Painted car doors and furniture panels lie on the rail of a work stand, and this part keeps the rail from marking them.

The rail is a coated steel tube, 25 mm outside. Measured from its middle, it runs straight for 425 mm each way, then turns down through 90° at a centre-line radius of 70 mm into two arms. The arms lean from upright, by 64° with the stand at its lowest.

Requirements:
- cover the whole straight, and keep a flat panel that overhangs the rail's ends off bare metal;
- go on from the open end of one arm, round the corner, after the tube is coated;
- stay in place without glue, yet be replaceable;
- carry 735 N spread along the rail;
- stand up to water, sanding dust and oily wipes;
- 40,000 a year.

A soft tube of one section suits extrusion, so this is NBR/PVC foam, extruded and cut to length straight. It takes the curve of the corners once it is on the rail.

The bore is 23.5 mm against a 25 mm tube. That 6% stretch grips the rail without glue, and the sleeve can still be worked round the corner with air or soapy water. The outside is 35 mm, which leaves about 5 mm of foam between rail and panel.

If the foam stopped at the end of the straight, bare tube would begin only about 5 mm below the panel, less once the foam is pressed. The sleeve therefore runs 35° into each corner, where the tube has already moved 70 x (1 − cos 35°) = 12.7 mm along the line of the arms. With the stand at its lowest that is a drop of 12.7 x cos 64° = 5.6 mm, so bare tube begins about 11 mm below a level panel, less once the foam is pressed. The cut length is 850 + 2 x 70 x 0.611 = 935 mm.

The model, in CadQuery:

```python
"""Foam sleeve."""

import math

import cadquery as cq

FRAME_W = 990  # between the centre lines of the rail's two arms
BEND_R = 70
FOAM_D = 35
FOAM_WRAP = 35  # degrees of each bend that it covers
FOAM_BORE = 23.5  # before it is stretched onto the rail
RAIL_STRAIGHT = FRAME_W - 2 * BEND_R

half = RAIL_STRAIGHT / 2
wrap = math.radians(FOAM_WRAP)
mid_x = half + BEND_R * math.sin(wrap / 2)
mid_z = BEND_R * (math.cos(wrap / 2) - 1)
end_x = half + BEND_R * math.sin(wrap)
end_z = BEND_R * (math.cos(wrap) - 1)

path = (
    cq.Workplane("XZ")
    .moveTo(-end_x, end_z)
    .threePointArc((-mid_x, mid_z), (-half, 0))
    .lineTo(half, 0)
    .threePointArc((mid_x, mid_z), (end_x, end_z))
    .wire()
)

end_plane = cq.Plane(
    origin=(-end_x, 0, end_z),
    xDir=(0, 1, 0),
    normal=(math.cos(wrap), 0, math.sin(wrap)),
)
sleeve = (
    cq.Workplane(end_plane)
    .circle(FOAM_D / 2)
    .circle(FOAM_BORE / 2)
    .sweep(path)
)

result = sleeve
```
